Two ferrite magnets cling to the inside of a steel yoke leg, one above the other. Attraction holds them on, but they can still slide. Please design what stops them.

Datum: the centre of the magnet pair on the leg's face; x points away from the pump's column, z up.
- Each magnet is 58 mm (x) by 110 mm (z) and 30 mm thick. Together they are 220 mm high, and their like poles push them apart.
- The leg is flat from x = -29.5 to 33.5, where its bend starts, and reaches to z = ±124.5.
- It has M4 threads at x = -11.5, z = ±117.
- The column's wall is at x = -33.5. Weld beads stand out near its two ends, above and below z = ±123.

The magnets weigh 1.9 kg a pair. The part must not weaken the field between the poles, and it stays on in a 300 °C bake. Yearly quantity: 1,200.

The part only has to block sideways movement, so a flat frame round both magnets is enough. It is laser cut from 2 mm 316L. Mild steel would lead flux round the magnets' edges and weaken the field; 316L does not.

The window is 58.6 × 220.6 mm, which leaves 0.3 mm on each side for ground magnets. The outline is 66 × 246 mm, from x = -32.5 to 33.5: it ends where the yoke's bend begins, and stays 1 mm from the column's wall. That makes the long sides narrow, 3.2 and 4.2 mm, but the magnets' weight on them is only 18 N or so when the pump lies on its side.

The ends are 12.7 mm wide. They take the push of the like poles and hold the two 4.5 mm screw holes, with 4.4 mm of metal between hole and window. The corners are cut off by 6 mm, to clear the weld beads.

The part in CadQuery (millimetres):

```python
"""Locator. The origin is the outline's centre, at x = 0.5 from the brief's datum; y here is the brief's z."""

import cadquery as cq

PUMP_W = 294
SHEET = 2
CLEAR = {3: 3.4, 4: 4.5, 6: 6.6, 8: 8.4}
YOKE_T = 10
YOKE_R = 12
YOKE_X = PUMP_W / 2 - SHEET
MAGNET_H = 110
MAGNET_W = 58
MAGNET_X = 89.5
MAGNET_PLAY = 0.6
LOCATOR_H, LOCATOR_W, LOCATOR_SCREW_X, LOCATOR_SCREW_PITCH = 246, 66, 78, 234
LOCATOR_X = YOKE_X - YOKE_T - YOKE_R - LOCATOR_W / 2
LOCATOR_SCREWS = [(LOCATOR_SCREW_X - LOCATOR_X, end * LOCATOR_SCREW_PITCH / 2) for end in (-1, 1)]

result = (
    cq.Workplane("XY")
    .rect(LOCATOR_W, LOCATOR_H)
    .extrude(SHEET)
    .edges("|Z")
    .chamfer(6)  # clears the welds of floor and top plate
    .faces(">Z")
    .workplane(origin=(0, 0, 0))
    .center(MAGNET_X - LOCATOR_X, 0)
    .rect(MAGNET_W + MAGNET_PLAY, 2 * MAGNET_H + MAGNET_PLAY)
    .cutThruAll()
    .faces(">Z")
    .workplane(origin=(0, 0, 0))
    .pushPoints(LOCATOR_SCREWS)
    .hole(CLEAR[4])
)
```
